- Right-hand end plate of a sweeping deck. A litter tray and a roller are drawn out through it.
- Datum: roller axis. y ahead, z up, in mm.
- Roller: 90 diameter.
- Tray: y 62 to 132 at its floor (z -20), 61 to 133 at its rim (z 64.5). It is pushed in by hand, and an ear on its rim stops against this plate ahead of y 133.5.
- Deck hood: 1.5 sheet, permanently joined to the inner face. Outside it measures y -52 to 135, and up to z 67.
- Tray rail: passes under the plate. Its top is at z -20 as far as y 133, then rises at 45 degrees to z -11.
- A removable door covers the roller's opening from outside. It carries the roller's bearing, and two M4 thumb screws hold it at y ±36, z 56.
- Grit, and daily handling.
- 1,500 a year.

This is an arch over two openings, all in one plane, so it is laser-cut flat from 4 mm mild steel. That thickness takes an M4 thread directly, and the door's two screws need no nuts.

The roller's opening has a radius of 47 mm, 2 mm more than the bristles. The tray's opening leaves about 0.6 mm at each side of the rim and 1 mm above it. Below z 25 the two openings join, so no bar stands there between roller and tray. The tray opening's corners have a radius of only 1.5 mm, so that no edge catches the tray.

The outline stands 5 mm behind the hood, 7 mm ahead and 9 mm above, which leaves a ledge for fillet welds. The front leg is 8.5 mm wide and also meets the tray's stop. The lower front edge follows the rail with 0.3 mm of clearance. The plate is coated with the welded deck.

The part in build123d (millimetres):

```python
"""Tray cheek. Tray and roller slide out through it.

Here the roller's axis lies at y 25, z 45, and the plate's inner face at x 0.
"""

import math
from build123d import *

SIDES = (1, -1)
AXLE_Y = -135
ROLLER_D = 90
ROLLER_Y = AXLE_Y + 160
DECK_BOTTOM = 20
DECK_TOP = 112
DECK_Y = (-27, 160)
HOOD_EDGES, HOOD_NOSE_Z = (DECK_Y[0] - 18, DECK_Y[1] + 24), 34
HOOD_T, CHEEK_T, GUARD_T = 1.5, 4, 3
DOOR_SCREWS = [(ROLLER_Y + s * 36, 101) for s in SIDES]
GUARD_TOP = 25
RAMP_FOOT = (77.5, GUARD_TOP - GUARD_T)
TRAY_Y = (87, 157)
DOORWAY_Y = TRAY_Y[0] - 1.5
ON_FLOOR = (Align.CENTER, Align.CENTER, Align.MIN)
CUT = Mode.SUBTRACT
FAR = 1000


def tan(degrees):
    return math.tan(math.radians(degrees))


def aim(at, way, across=None):
    """A place whose z axis points along way."""
    return Plane(origin=at, z_dir=way, x_dir=across).location


def block(x, y, z, mode=Mode.ADD):
    """A box between the limits x, y and z."""
    with Locations([(sum(x) / 2, sum(y) / 2, sum(z) / 2)]):
        Box(*(abs(b - a) for a, b in (x, y, z)), mode=mode)


def bore(at, way, d, depth, mode=CUT):
    """A hole from a point along a direction."""
    with Locations(aim(at, way)):
        Cylinder(d / 2, depth, align=ON_FLOOR, mode=mode)


def rounded(w, h, r, at=(0, 0)):
    """A rectangle with round corners; a slot if r is half its smaller side."""
    with BuildSketch() as sketch:
        with Locations([at]):
            if 2 * r < min(w, h):
                RectangleRounded(w, h, r)
            else:
                SlotOverall(max(w, h), min(w, h), rotation=0 if w > h else 90)
    return sketch.sketch


def outline(points, r=0):
    """A polygon; a point's third number, or else r, rounds its corner."""
    with BuildSketch() as sketch:
        Polygon(*[p[:2] for p in points], align=None)
        for p in points:
            if radius := p[2] if len(p) > 2 else r:
                fillet(sketch.vertices().sort_by_distance((*p[:2], 0))[0], radius)
    return sketch.sketch


def prism(sketch, z0, z1, mode=Mode.ADD, taper=0, on=Plane.XY):
    """Extrudes a sketch from z0 to z1 of a plane; with a taper it narrows on the way."""
    extrude(on.offset(z0) * sketch, amount=z1 - z0, dir=on.z_dir, taper=taper, mode=mode)


def across(points, d, mode=CUT, x=(-FAR, FAR)):
    """Cylinders along x through points (y, z)."""
    for y, z in points:
        bore((x[0], y, z), (1, 0, 0), d, x[1] - x[0], mode)


CHEEK_REAR, CHEEK_FRONT, CHEEK_TOP = DECK_Y[0] - 5, DECK_Y[1] + 7, DECK_TOP + 9


def side_plate(front, top, *rear_corner):
    rear_corner = rear_corner or [(CHEEK_REAR, top, 10)]
    prism(outline([(CHEEK_REAR, DECK_BOTTOM), (front, DECK_BOTTOM), (front, top), *rear_corner], 2), 0, CHEEK_T, on=Plane.YZ)


def guard_line(up):
    """Under the tray, up a slope that rides over sills, and along the hood's front flange; so far above the upper face of the guard, which is the tray rail."""
    foot = TRAY_Y[1] + 0.8 - up * tan(22.5)
    return [(RAMP_FOOT[0], GUARD_TOP + up), (foot, GUARD_TOP + up), (foot + HOOD_NOSE_Z - GUARD_TOP, HOOD_NOSE_Z + up), (HOOD_EDGES[1], HOOD_NOSE_Z + up)]


front, through = DECK_Y[1] - HOOD_T, dict(z0=-1, z1=10, mode=CUT, on=Plane.YZ)
with BuildPart() as piece:
    side_plate(CHEEK_FRONT, CHEEK_TOP)
    prism(rounded(front - DOORWAY_Y, 2 * (DECK_TOP - HOOD_T), 1.5, ((front + DOORWAY_Y) / 2, 0)), **through)  # no edge stands in the tray's way
    prism(rounded(ROLLER_D + 4, 2 * ROLLER_D + 4, FAR, (ROLLER_Y, 0)), **through)
    block((-1, 10), (ROLLER_Y, TRAY_Y[1]), (0, 70), CUT)
    prism(outline([(ROLLER_Y, 0), (FAR, 0), *guard_line(0.3)[::-1]]), **through)
    across(DOOR_SCREWS, 4)

result = piece.part
```
